In a servo motor with a holding brake, this part links the shaft to a friction disc that must slide a few tenths of a millimetre along the axis.

- Shaft seat: 34.97 mm, 24 mm long between a shoulder and a circlip. A 10 × 8 × 20 key stands 3 mm out of the shaft.
- Holding torque: 55 N m, in both directions.
- The disc is 2.8 mm thick, and its inside will be cut to suit this part. It comes on from the circlip's side, unseen, after passing over a bearing 62 mm across.
- The fixed brake parts round it have a 76 mm bore. Keep at least 1.5 mm clear all round, as it turns at 4,000 rpm.
- Dry, up to about 120 °C. 3,000 a year.

The disc's bore must clear a 62 mm bearing while this part turns inside 76 mm, so the drive has to happen in that narrow ring. External involute teeth of module 2 fit: 34 of them give a 68 mm pitch circle and a 72 mm tip, 2 mm clear of the fixed parts.

Many teeth also spread the load over a thin disc. At 34 mm radius, 55 N m is 1.6 kN, about 48 N per tooth if all share it. C45 is enough without hardening. The ring is turned, the keyway broached and the teeth hobbed, all quick operations on standard tools.

The key sees 55 N m / 17.5 mm = 3.1 kN over 10 × 3 mm of flank, less its 0.3 mm chamfer: about 115 MPa. The hub is 24 mm long to fill its seat. On the circlip's side the teeth have a 2 mm chamfer, which eases the disc on but can't turn it into mesh: inside the 68 mm pitch circle their ends stay flat. For the disc to find them blind, the brake is held released, so that the disc is free, and the shaft is rocked under light pressure until the teeth slip in.

The model, in build123d:

```python
"""Brake hub. Its teeth are chamfered at the rear, z = 0, where the disc goes on."""

import math
from build123d import *

LEAD_IN = 0.5
HUB_KEYWAY = 3.3  # DIN 6885
SPLINE_MODULE = 2
SPLINE_TEETH = 34
SPLINE_LEAD_IN = 2
HUB_BORE = 35
HUB_L = 24
HUB_KEY = (10, 8, 20, 5)


def tan(degrees):
    return math.tan(math.radians(degrees))


def polar(r, degrees):
    return r * math.cos(math.radians(degrees)), r * math.sin(math.radians(degrees))


def half_section(*points):
    """The (radius, z) outline of a turned shape; a third number rounds that corner."""
    with BuildSketch() as section:
        Polygon(*[p[:2] for p in points], align=None)
        for p in points:
            if len(p) > 2:
                fillet(section.vertices().sort_by_distance((*p[:2], 0))[0], p[2])
    return Plane.XZ * section.sketch


def tooth_gap(module, teeth, backlash, root, tip):
    """One gap of an involute gear of 20 degrees, centred on +X, between two radii."""
    pitch = module * teeth / 2
    base = pitch * math.cos(math.radians(20))

    def flank(r, side):
        pressure = math.acos(min(base / r, 1))
        half = (math.pi * module / 2 + backlash) / (2 * pitch) - (tan(20) - math.radians(20)) + math.tan(pressure) - pressure
        return polar(r, side * math.degrees(half))

    with BuildSketch() as gap:
        with BuildLine():
            for side in (1, -1):
                ThreePointArc(flank(root, side), flank((root + tip) / 2, side), flank(tip, side))
            Line(flank(root, 1), flank(root, -1))
            Line(flank(tip, 1), flank(tip, -1))
        make_face()
    return gap.sketch


def spline_outline(backlash, root, tip):
    with BuildSketch() as spline:
        Circle(tip)
        with PolarLocations(0, SPLINE_TEETH, 180 / SPLINE_TEETH):
            add(tooth_gap(SPLINE_MODULE, SPLINE_TEETH, backlash, root, tip + 0.3), mode=Mode.SUBTRACT)
    return spline.sketch


SPLINE_R = SPLINE_MODULE * SPLINE_TEETH / 2

bore, tip, e = HUB_BORE / 2, SPLINE_R + SPLINE_MODULE, LEAD_IN
with BuildPart() as hub:
    extrude(spline_outline(0, SPLINE_R - 1.25 * SPLINE_MODULE, tip), HUB_L)
    revolve(half_section((bore + e, 0), (tip - SPLINE_LEAD_IN, 0), (tip, SPLINE_LEAD_IN), (tip, HUB_L - e), (tip - e, HUB_L), (bore + e, HUB_L), (bore, HUB_L - e), (bore, e)),
            Axis.Z, mode=Mode.INTERSECT)
    with BuildSketch():
        Rectangle(HUB_BORE / 2 + HUB_KEYWAY, HUB_KEY[0], align=(Align.MIN, Align.CENTER))
    extrude(amount=HUB_L, mode=Mode.SUBTRACT)

result = hub.part
```
